- This wall closes the left end of an incubator chamber, and shelves may later hang from it.
- Datum: x from the cabinet's centreline, y back from its front face, z from the ground.
- It is welded to a bent stainless sheet, 1.21 mm thick, that forms floor, back and roof and ends at x = -272 mm. That sheet's outside lies at z = 323.8 and 1016.2 and at y = 646.2, with rear corners of 13.2 mm radius. In front the sheet turns up into a sill, from y = 1.5 to 2.7 and up to z = 337, which keeps a spill in.
- In front it is screwed to the rear face of a steel frame at y = 1.5, whose opening ends at x = -272. The frame's screw holes are at x = -285, z = 360, 670 and 980.
- Two shelf uprights are screwed to its inner face, at y = 127 and 472, z = 550 and 850. Each takes 25 N from a 10 kg shelf.
- 4 to 80 °C, condensate, spilt medium that must stay inside, wiping with 70% ethanol.
- Yearly need: 600.

The wall must make a watertight joint with a bent sheet, so its outline copies that sheet's outside, with the same 13.2 mm radius at both rear corners. It laps over the sheet's cut edge, and the weld can run along the outside, away from the surface that is wiped. At the sill's end the plate runs straight on to y = 1.5 mm, as a flat tongue up to z = 340 mm, and laps over that edge too. A bend carried down to the floor would curve away there and leave a gap, 0.3 mm wide at the chamber side and 2.4 mm at the front, through which a spill would leak. The weld goes on round the tongue's lower corner and up the sill to z = 337 mm, and is ground flush in front before the frame goes on.

It is stainless 304, like the sheet it is welded to, and needs no coating against condensate or ethanol. At 1.21 mm both edges are equally thick and melt evenly.

The front edge turns outward into a lip that reaches 22 mm from the chamber's face. It lies flat behind the frame, with three 3.2 mm pilot holes for tapping screws. The lip stops level with the roof, and above it the plate starts behind the bend. Below, it stops at z = 341.5 mm, where a 1.5 mm slot parts it from the tongue. So the bend ends freely at both ends. The slot lies 3 mm above the sill and is filled with silicone sealant as the frame goes on, to keep out condensate and wiping liquid.

Four more pilot holes take the uprights. One shelf loads this wall with 2 × 25 = 50 N, so the sheet needs no backing plates.

CAD program (build123d, mm):

```python
"""Left wall."""

from build123d import *

def facing(way, *points):
    """Places whose z axis points along way."""
    return [Location(Plane(point, z_dir=way)) for point in points]


FRONT = (0, -1, 0)
BACK = (0, 1, 0)
BOTH = (-1, 1)
FRAME_T = 1.52
LINER_T = 1.21
PILOT = 3.2
CHAMBER = 272
FLOOR = 325
ROOF = 1015
REAR = 645
COVE = 12
LIP = 22
SILL = 12
WALL = CHAMBER + LINER_T
UPRIGHT_T = 0.91
UPRIGHTS = [Location((s * CHAMBER, y, 700), (0, 0, 90 * s)) for s in BOTH for y in (110, 455)]
LIP_SCREWS = facing(FRONT, *[(x * (CHAMBER + 13), 0, z) for x in BOTH for z in (360, 670, 980)], (0, 0, ROOF + 13))
UPRIGHT_HOLES = facing(BACK, *[(-17, UPRIGHT_T, s * 150) for s in BOTH])
UPRIGHT_SCREWS = [upright * hole for upright in UPRIGHTS for hole in UPRIGHT_HOLES]


def folded(axis, start, end, points, t, r=None):
    """Bent sheet from start to end along the axis. The points give one face; the metal lies to their left, and r is the inside radius."""
    points = [Vector(p) for p in points]
    left = [Vector(a.Y - b.Y, b.X - a.X).normalized() for a, b in zip(points, points[1:])]
    other = [p + (m + n) * t / (1 + m.dot(n)) for p, m, n in zip(points, left[:1] + left, left + left[-1:])]
    with BuildPart() as strip:
        with BuildSketch({"X": Plane.YZ.offset(start), "Y": Plane.XZ.offset(-end), "Z": Plane.XY.offset(start)}[axis]) as section:
            Polygon(*points, *other[::-1], align=None)
            for k, radius in enumerate(r if isinstance(r, list) else [r or t] * (len(points) - 2), 1):
                outer, inner = (points[k], other[k]) if left[k - 1].cross(left[k]).Z > 0 else (other[k], points[k])
                fillet(section.vertices().sort_by_distance(outer)[0], radius + t)
                fillet(section.vertices().sort_by_distance(inner)[0], radius)
        extrude(amount=end - start)
    return strip.part


def holes(places, d, reach=10):
    """In the piece that is being built: a round hole at each place."""
    with Locations(*places):
        Cylinder(d / 2, 2 * reach, mode=Mode.SUBTRACT)


side = -1

lip = FRAME_T + LINER_T
tongue = FLOOR + SILL + 3  # its top, above a spill that fills the sill
path = [(side * (CHAMBER + LIP), lip), (side * WALL, lip), (side * WALL, 20)]
with BuildPart() as wall:
    with BuildSketch(Plane.YZ.offset(side * CHAMBER)) as plate:
        with Locations((lip + 1.5, FLOOR - LINER_T)):
            Rectangle(REAR + LINER_T - lip - 1.5, ROOF - FLOOR + 2 * LINER_T, align=Align.MIN)
        with Locations((FRAME_T, FLOOR - LINER_T)):
            Rectangle(10, tongue - FLOOR + LINER_T, align=Align.MIN)  # laps over the sill's end
        fillet(plate.vertices().group_by(Axis.X)[-1], COVE + LINER_T)
        fillet(plate.vertices().group_by(Axis.X)[0].sort_by(Axis.Y)[0], 2 * LINER_T)  # follows the sill's bend
    extrude(amount=side * LINER_T)
    add(folded("Z", tongue + 1.5, ROOF, path[::side], LINER_T))  # a slot parts the bend from the tongue
    holes(LIP_SCREWS + UPRIGHT_SCREWS, PILOT)

result = wall.part
```
